Where wires pass through a robot joint they twist by up to a full turn each way, and this part holds the bundle, 4.7 to 4.9 mm thick, at either end of the twisting length without cutting into it. The same part has to fit two seats: the mouth of a steel tube, 8.2 mm inside and 10 mm outside, with 2.1 mm cross holes centred 2.6 mm below its rim, and an 8.2 mm hole in a circuit board 1.6 mm thick, from which a 2.5 mm slot runs outward. Six go into each arm, 9,000 a year, and they are fitted by hand.

It has to squeeze soft wires and snap into place, so it is a small moulding in TPU. The bore is 4.3 mm, a little under the bundle. A neck 7 mm across, between flange and bead, takes a 2 mm cable tie that tightens it.

Below the flange a shank of 8.4 mm presses into either 8.2 mm hole. Two 2 mm studs on it are set so that one shape serves both seats. In the tube they snap into the cross holes and end flush with its outside. In the board they catch underneath, since their upper edge lies 1.6 mm below the flange.

On the round board hole the studs would not stop it turning, so a 2.3 mm peg stands in the slot. On the tube the peg hangs outside, 0.3 mm clear. The bore widens to 6.2 mm at the shank's end, so the twisting wires do not bend over an edge.

The bundle cannot be threaded through so tight a bore. Each moulding is therefore slit with a knife from end to end, through the one wall opposite the peg, and opened round the wires. The program leaves this slit out, so the order for the part must ask for it.

CAD program (FreeCAD, mm):

```python
"""Cable grip 4. A tie round its neck squeezes it onto the wires. Its two studs snap into the cable tube's cross holes, or under the drive board, where the peg stands in the slot."""

import FreeCAD as App
import Part
from FreeCAD import Vector

LEAD_IN = 0.4
TUBE_BORE = 8.2
GRIP_D, GRIP_H, GRIP_FLANGE, GRIP_NECK, GRIP_BEAD = 10, 4, 1, 7, 0.9
GRIP_SHANK, GRIP_TIGHT, GRIP_MOUTH, GRIP_OVER = 4, 0.2, 6.2, 0.3
STUD_D, STUD_R, PEG_W, PEG_FROM, PEG_TO = 2, 5, 2.3, 5.3, 7
BOARD_T = 1.6


def radial_ring(d, count, z, start=0):
    """Places round a cylinder, their z pointing outward."""
    outward = App.Placement(Vector(d / 2, 0, z), App.Rotation(Vector(0, 1, 0), 90))
    return [App.Placement(Vector(), App.Rotation(Vector(0, 0, 1), start + 360 * k / count)) * outward for k in range(count)]


def profile(outline, y=0):
    """A face parallel to the XZ plane from (x, z) corners."""
    points = [Vector(x, y, z) for x, z in outline]
    return Part.Face(Part.makePolygon(points + points[:1]))


def spun(outline):
    """A solid of revolution about z from (radius, z) corners."""
    return profile(outline).revolve(Vector(0, 0, 0), Vector(0, 0, 1), 360)


def grip_studs(d, z):
    """A board's thickness under the flange of a cable grip that is seated at z."""
    return radial_ring(d, 2, z - BOARD_T - STUD_D / 2, start=90)


def grip_bore(bore):
    """A grip's bore is a little over its size, and 0.4 to 0.6 under its bundle."""
    r = (bore + GRIP_OVER) / 2
    return [(r + 0.4, GRIP_H), (r, GRIP_H - 0.4), (r, GRIP_FLANGE), (GRIP_MOUTH / 2 - 0.2, -1), (GRIP_MOUTH / 2, -GRIP_SHANK)]


bore = 4

r, neck = (TUBE_BORE + GRIP_TIGHT) / 2, GRIP_NECK / 2
# the knife slit opposite the peg is left out
head = [(neck + 0.7, GRIP_H - 0.1), (neck + 0.7, GRIP_H - GRIP_BEAD + 0.1), (neck, GRIP_H - GRIP_BEAD), (neck, GRIP_FLANGE), (GRIP_D / 2, GRIP_FLANGE), (GRIP_D / 2, 0)]
shank = [(r, 0), (r, LEAD_IN - GRIP_SHANK), (r - LEAD_IN, -GRIP_SHANK)]
body = spun([*head, *shank, *grip_bore(bore)[::-1]])

stud = spun([(0, 0), (STUD_D / 2 - LEAD_IN, 0), (STUD_D / 2, -LEAD_IN), (STUD_D / 2, -1.5), (0, -1.5)])
studs = [stud.transformed(place.toMatrix()) for place in grip_studs(2 * STUD_R, 0)]

root = (r + GRIP_D / 2) / 2  # the peg starts within the flange's rim
peg = profile([(root, 0), (PEG_FROM, 0), (PEG_FROM, -BOARD_T), (PEG_TO, -BOARD_T), (PEG_TO, GRIP_FLANGE), (root, GRIP_FLANGE)], -PEG_W / 2)
peg = peg.extrude(Vector(0, PEG_W, 0))

result = body.multiFuse([*studs, peg]).removeSplitter()
Part.show(result)
```
